This is the sliding shutter of a furnace port. It blocks a 3 mm gas bore when shut and lets a 1.1 mm needle through when open.

Datum: the port's axis with the flap shut; opening moves it 10 mm towards +y. Two PTFE seats, 10 mm across, press on it from above and below with 15 N each. Their faces need a flap 2 mm thick. The channel is 14.4 mm wide and 2.6 mm high, and its front end is at y = -18.5.

An air cylinder's rod lies in the flap's mid-plane. Its M4 thread runs from y = 19.4 to 31.5. From y = 19 rearwards there is room 9 mm wide and 4.2 mm above the rod's axis. The rod pushes or pulls with up to 80 N.

Oxygen at up to 0.5 bar, warm, with traces of acid steam. It must not score the seats. 400 a year.

Sealing depends on two flat, smooth faces, so I choose 304 stainless: laser-cut, then drilled, ground on both faces to 2 mm, polished, and degreased for oxygen. It stands traces of phosphoric acid in the steam, but hydrochloric acid pits it; where samples are acidified with that, the flap must be made of Hastelloy C-276 instead.

The flap is 14 mm wide, 0.2 mm clear of the channel each side, and runs from y = -17 to 27.2. The needle's hole is 3.4 mm, at y = -10, so a 10 mm stroke brings it onto the axis. Shut, its mouth lies 3 mm outside the seat. Both mouths are countersunk to 4 mm, so that no sharp edge crosses the PTFE.

At the rear, a 4.2 mm slot drops over the rod, and a window 8.6 mm wide takes one M4 nut. A second nut sits behind, and the 4 mm neck is held between them. The rod therefore pulls in the flap's own plane and doesn't tip it. Beside the window 2.7 × 2 mm of metal remains on each side. The slot leaves the neck open, so each side takes 40 N about 3 mm off its middle: 7.4 N/mm² of pull and 49.4 of bending, together 57 N/mm². 304 yields at about 200.

The part in FreeCAD (millimetres):

```python
"""Port flap. Ground and polished; it lies in the rod's axis, with its neck between two nuts.
x and y are counted from the port's axis with the flap shut, z from the bench: the faces lie at 476.3 and 478.3."""

import math
import FreeCAD as App
import Part
from FreeCAD import Vector

HEAD_Z = (448, 476)
NEEDLE_WAY = 3
FLAP_HALF, FLAP_SPAN, FLAP_T, FLAP_NECK, FLAP_STROKE, FLAP_PLAY = 7, (-17, 27.2), 2, 4, 10, 0.3
FLAP_Z = (HEAD_Z[1] + FLAP_PLAY, HEAD_Z[1] + FLAP_PLAY + FLAP_T)
ROD_NUT_H = 3.2


def both(half):
    return (-half, half)


def block(x, y, z):
    return Part.makeBox(x[1] - x[0], y[1] - y[0], z[1] - z[0], Vector(x[0], y[0], z[0]))


def slab(x, y, z, radius):
    box = block(x, y, z)
    upright = [e for e in box.Edges if e.BoundBox.ZLength > (z[1] - z[0]) / 2]
    return box.makeFillet(radius, upright)


def sink(spot, face, way, d, angle=90):
    """Countersink in the face at that level; way points into the metal."""
    deep = d / 2 / math.tan(math.radians(angle / 2))
    return Part.makeCone(d / 2, 0, deep, Vector(*spot, face), Vector(0, 0, way))


neck, way = FLAP_SPAN[1] - FLAP_NECK, (0, -FLAP_STROKE)
flap = slab(both(FLAP_HALF), FLAP_SPAN, FLAP_Z, 2)
flap = flap.cut(block(both(4.3), (neck - ROD_NUT_H - 0.8, neck), FLAP_Z))
flap = flap.cut(block(both(2.1), (neck, FLAP_SPAN[1]), FLAP_Z))
flap = flap.cut(Part.makeCylinder((NEEDLE_WAY + 0.4) / 2, FLAP_T, Vector(*way, FLAP_Z[0])))
for face, inward in zip(FLAP_Z, (1, -1)):
    flap = flap.cut(sink(way, face, inward, NEEDLE_WAY + 1))

result = flap
Part.show(result)
```
